The pilot of a racing quadcopter sets the camera's upward angle to suit the course. This part carries the camera on the deck, under a removable cover. 5,000 a year.

Origin: on the deck, below the tilt axis, with y toward the tail.

- Tilt axis: along x, 18.5 mm up. Range 20 to 60 degrees upward, with positive limits.
- Camera: 19 mm high, and 19 mm wide over two round side bosses, 4 mm across and 0.8 mm high, on the axis. Its back is 8.5 mm behind the axis, and a plug 5.6 mm wide leaves there.
- Cover: its inner faces press on the holder's sides, 23.4 mm apart. An M2 screw on each side passes through cover and holder into the camera.
- Deck: M2 holes at (±4, -1). Nuts 6.3 mm across stand at (±7.7, 8.2), and their screws reach 2 mm up.

The camera weighs 5.5 g, and crashes are frequent. With the cover off, it must stay in place by itself.

The side screws must squeeze the holder against the camera to keep its angle, so the sides have to flex a little without cracking. That suggests nylon, moulded in one piece: a 1.8 mm base and two cheeks, about 2.2 mm thick at the axis.

Each cheek has a saddle open at the top. The camera drops in from above, its bosses rest there with the cover off, and the screw holes line up.

Three stops rise from the base. The camera's back meets the two rear ones at 20 degrees, and its underside meets the front one at 60. The rear stops stand 9.6 mm apart, so the 5.6 mm plug swings between them. They bridge the deck's nuts through 2.3 mm high reliefs.

Cheeks and stops taper upward so that the part leaves the mould. Only the two screw holes on the tilt axis need side pins.

The model, in build123d:

```python
"""Camera holder. A base with two cheeks, each with a saddle for the camera's boss; origin on the deck under the pivot."""

import math
from build123d import *

MOTOR_X, MOTOR_Y = 72, 76.5
STUD_X, STUD_Y = 16, 28  # outer arm screws; the rear pair carries the cover
ARM_SCREW_PITCH = 11
ARM_ANGLE = math.degrees(math.atan2(MOTOR_Y - STUD_Y, MOTOR_X - STUD_X))
M2_CLEAR = 2.2
PIVOT_Y = -29
PIVOT_Z = 18.5
TILT_RANGE = (20, 60)
CAMERA_W = 19
CAMERA_BACK = 8.5
CHEEK_T, CHEEK_W, CHEEK_TOP_R, HOLDER_T = 2.2, 9, 3, 1.8
CAMERA_BOSS_D = 4
SADDLE_T = 0.6
SADDLE_HORN = 1.2
STOP_W, STOP_T, STOP_H, REAR_STOP_X = 8.4, 2.3, 8.5, (4.8, 8)  # the plug and its wires swing between the two rear stops
NUT_RELIEF_D, NUT_RELIEF_H = 6.8, 2.3  # the rear stops bridge two press nuts and their screws
HOLDER_SCREW_X, HOLDER_SCREW_Y = 4, -30
DRAFT = 1.5
INNER_X = STUD_X - ARM_SCREW_PITCH * math.cos(math.radians(ARM_ANGLE))
INNER_Y = STUD_Y - ARM_SCREW_PITCH * math.sin(math.radians(ARM_ANGLE))
HOLDER_HOLES = [(sx * HOLDER_SCREW_X, HOLDER_SCREW_Y) for sx in (-1, 1)]
CHEEK_X = CAMERA_W / 2 + CHEEK_T


def rounded(corners):
    """A face through corners (x, y, radius)."""
    with BuildSketch(mode=Mode.PRIVATE) as sketch:
        points = [c[:2] for c in corners]
        turn = sum(a[0] * b[1] - a[1] * b[0] for a, b in zip(points, points[1:] + points[:1]))
        Polygon(*(points if turn > 0 else points[::-1]), align=None)
        for x, y, radius in corners:
            if radius:
                fillet(sketch.vertices().sort_by_distance((x, y, 0))[0], radius)
    return sketch.sketch.face()


def both_sides(half):
    """Corners of one side, and their mirror images across x = 0."""
    return half + [(-x, y, r) for x, y, r in half[::-1] if x]


def nut_reliefs():
    return [Pos(s * INNER_X, -INNER_Y - PIVOT_Y) * Solid.make_cone(NUT_RELIEF_D / 2 + 0.2, NUT_RELIEF_D / 2, NUT_RELIEF_H) for s in (-1, 1)]


lean = math.tan(math.radians(DRAFT / 2))
top, inner, seat, lead_in = PIVOT_Z + CHEEK_TOP_R + 0.2, CAMERA_W / 2, CAMERA_BOSS_D / 2 + 0.05, 1.2
with BuildPart() as holder:
    with BuildSketch(Plane.YZ):
        add(rounded(both_sides([(CHEEK_W / 2, 0, 0), (CHEEK_TOP_R, PIVOT_Z + CHEEK_TOP_R, CHEEK_TOP_R - 0.5)])))
    extrude(amount=CHEEK_X + 1, both=True)
    with BuildSketch(Plane.XZ):  # both faces of each cheek lead in at the top
        knee = top - lead_in - PIVOT_Z
        add(rounded(both_sides([(CHEEK_X + PIVOT_Z * lean, 0, 0), (CHEEK_X - knee * lean, PIVOT_Z + knee, 0), (CHEEK_X - lead_in / 2, top, 0), (inner + lead_in / 2, top, 0),
                                (inner + knee * lean, PIVOT_Z + knee, 0), (inner + SADDLE_HORN * lean, PIVOT_Z + SADDLE_HORN, 0), (inner - SADDLE_T, PIVOT_Z + SADDLE_HORN - SADDLE_T, 0),
                                (inner - SADDLE_T - (PIVOT_Z - HOLDER_T) * lean, HOLDER_T, 1.5)])))
    extrude(amount=CHEEK_W, both=True, mode=Mode.INTERSECT)
    with BuildSketch(Plane.YZ):
        add(rounded(both_sides([(seat, PIVOT_Z - seat, seat - 0.1), (seat + 0.15, top, 0)])))
    saddles = extrude(amount=CHEEK_X, both=True, mode=Mode.PRIVATE)
    with BuildSketch(Plane.XZ):
        add(rounded(both_sides([(inner - PIVOT_Z * lean, 0, 0), (inner + (top - PIVOT_Z) * lean, top, 0)])))
    add(saddles & extrude(amount=CHEEK_W, both=True, mode=Mode.PRIVATE), mode=Mode.SUBTRACT)
    low, high, drop, foot = *map(math.radians, TILT_RANGE), PIVOT_Z - STOP_H, STOP_H * lean
    rear, front = (CAMERA_BACK - drop * math.sin(low)) / math.cos(low), (drop * math.cos(high) - CAMERA_W / 2) / math.sin(high)
    near, far = REAR_STOP_X
    # The camera's back meets the rear stops at the lowest tilt, its underside the front one at the highest
    for face, way, root, across in ((front, -1, [(front + foot, HOLDER_T, 0.6)], [(STOP_W / 2 + foot, 0, 0), (STOP_W / 2 - 0.02, STOP_H + 1, 0)]),
                                    (rear, 1, [(rear - foot, NUT_RELIEF_H + STOP_T, 0.6), (M2_CLEAR / 2, HOLDER_T, 0)],
                                     [(far + foot, 0, 0), (far - 0.02, STOP_H + 1, 0), (near, STOP_H + 1, 0), (near - foot, HOLDER_T, 0.6)])):
        with BuildSketch(Plane.YZ):
            add(rounded([(0, 0, 0), (face + way * (STOP_T + foot), 0, 0), (face + way * STOP_T, STOP_H, 0.5), (face, STOP_H, 0), *root, (0, HOLDER_T, 0)]))
        stop = extrude(amount=CHEEK_X, both=True, mode=Mode.PRIVATE)
        with BuildSketch(Plane.XZ):
            add(rounded(both_sides(across)))
        add(stop & extrude(amount=2 * CHEEK_W, both=True, mode=Mode.PRIVATE))
    add(nut_reliefs(), mode=Mode.SUBTRACT)
    with Locations(*[(x, y - PIVOT_Y, 0) for x, y in HOLDER_HOLES]):
        Cylinder(M2_CLEAR / 2, 3 * HOLDER_T, mode=Mode.SUBTRACT)
    with Locations((0, 0, PIVOT_Z)):
        Cylinder(M2_CLEAR / 2, 3 * CHEEK_X, rotation=(0, 90, 0), mode=Mode.SUBTRACT)

result = holder.part
```
